- The backbone of a small two-finger gripper: it holds the servo and all fixed pivots.
- Datum: the wrist's axis at its mounting face; +y forward, +x toward the servo.
- Wrist: two angles, 17 mm wide, clamp the frame between them with M3 screws at (±5, 7).
- Servo shaft at (14.25, 26.5), with a 9 mm hub passing through. M3 screws at x = 0.5 and 48.5, y = 21.5 and 31.5 hold the servo and set its gear's position.
- Second gear: M3 pivot at (−14.25, 26.5).
- Guide links: M3 pivots at (±5, 46.2), each pulled with up to 160 N when the servo stalls on a gripped block.
- The fingers move in the frame's own plane. Their rounded heels, 4.5 mm radius, swing on 30 mm circles about both gear axes, from straight ahead to 62° outward.
- Indoors; 1,000 a year.

The moving fingers draw most of this outline. Fully open, a heel comes down to y = 36.1, so the arm that carries the servo stops at 35.25. It is 17.5 mm wide, which leaves 2.2 mm of metal outside the servo's holes. The nose ends at y = 50.7, below the heels when the jaws are closed.

The plate is 3 mm 5052-H32. A guide pivot at 160 N then presses its hole with 160 / (3 × 3) = 18 MPa.

Gear centres and finger parallelism depend on hole positions. The servo's four holes and the three pivots are therefore reamed to 3.05 mm in one jig after laser cutting. The hub gets a 10 mm hole. A 23 × 8 mm window lightens the servo arm, and two round holes lie on the centreline.

The part in FreeCAD (millimetres):

```python
"""Gripper frame: the servo's body lies below z = 0, and the wrist's axis runs at z = 1.5, in the middle of the plate."""

import FreeCAD as App
import Part
from FreeCAD import Vector

M3_HOLE = 3.2
M3_FIT = 3.05
SERVO_OFF = 10.25
SEAT_L, SEAT_W = 48, 10  # standard servo seat, four holes on 48 x 10
EAR_HOLES = [(SERVO_OFF + a * SEAT_L / 2, b * SEAT_W / 2) for a in (-1, 1) for b in (-1, 1)]
JAW_T = 3
MODULE = 1.5
TEETH = 19
GEAR_X = MODULE * TEETH / 2
GEAR_Y = 26.5
LINK_X = 5
LINK_Y = 46.2
NECK_W = 17
ANGLE_SCREWS = [(-5, 7), (5, 7)]
CARRIER_W, CARRIER_END, CARRIER_WINDOW, NOSE_Y, HUB_HOLE = 17.5, 52.5, (22, 45, 8), 50.7, 10
NECK_L, NOSE_W, CARRIER_ROOT, CHEEK_X, CHEEK_Y, FRAME_CORNER = 3.5, 16.5, (21, 22), -19.5, (22, 30), 3
FRAME_EYES = [(14.3, 3.5), (39, 7.5)]


def eyes(spots, d):
    return [Part.makeCylinder(d / 2, JAW_T, Vector(x, y, 0)) for x, y in spots]


def shifted(spots, by):
    return [(x + by[0], y + by[1]) for x, y in spots]


near, far, neck = GEAR_Y - CARRIER_W / 2, GEAR_Y + CARRIER_W / 2, NECK_W / 2
points = [(neck, 0), (neck, NECK_L), (CARRIER_ROOT[0], near), (CARRIER_END, near), (CARRIER_END, far), (CARRIER_ROOT[1], far),
          (NOSE_W / 2, NOSE_Y), (-NOSE_W / 2, NOSE_Y), (CHEEK_X, CHEEK_Y[1]), (CHEEK_X, CHEEK_Y[0]), (-neck, NECK_L), (-neck, 0)]
outline = Part.makePolygon([Vector(x, y, 0) for x, y in points + points[:1]])
frame = Part.Face(outline).extrude(Vector(0, 0, JAW_T))
corners = [e for e in frame.Edges if e.BoundBox.ZLength > JAW_T / 2 and e.CenterOfMass.y > 1]
frame = frame.makeFillet(FRAME_CORNER, corners)

start, end, width = CARRIER_WINDOW
window = Part.makeBox(end - start, width, JAW_T, Vector(start, GEAR_Y - width / 2, 0))
window = window.makeFillet(1, [e for e in window.Edges if e.BoundBox.ZLength > JAW_T / 2])

holes = [window]
holes += eyes([(GEAR_X, GEAR_Y)], HUB_HOLE)
for y, d in FRAME_EYES:
    holes += eyes([(0, y)], d)
holes += eyes(ANGLE_SCREWS, M3_HOLE)
holes += eyes([*shifted(EAR_HOLES, (GEAR_X, GEAR_Y)), (-GEAR_X, GEAR_Y), (LINK_X, LINK_Y), (-LINK_X, LINK_Y)], M3_FIT)

result = frame.cut(holes)
Part.show(result)
```
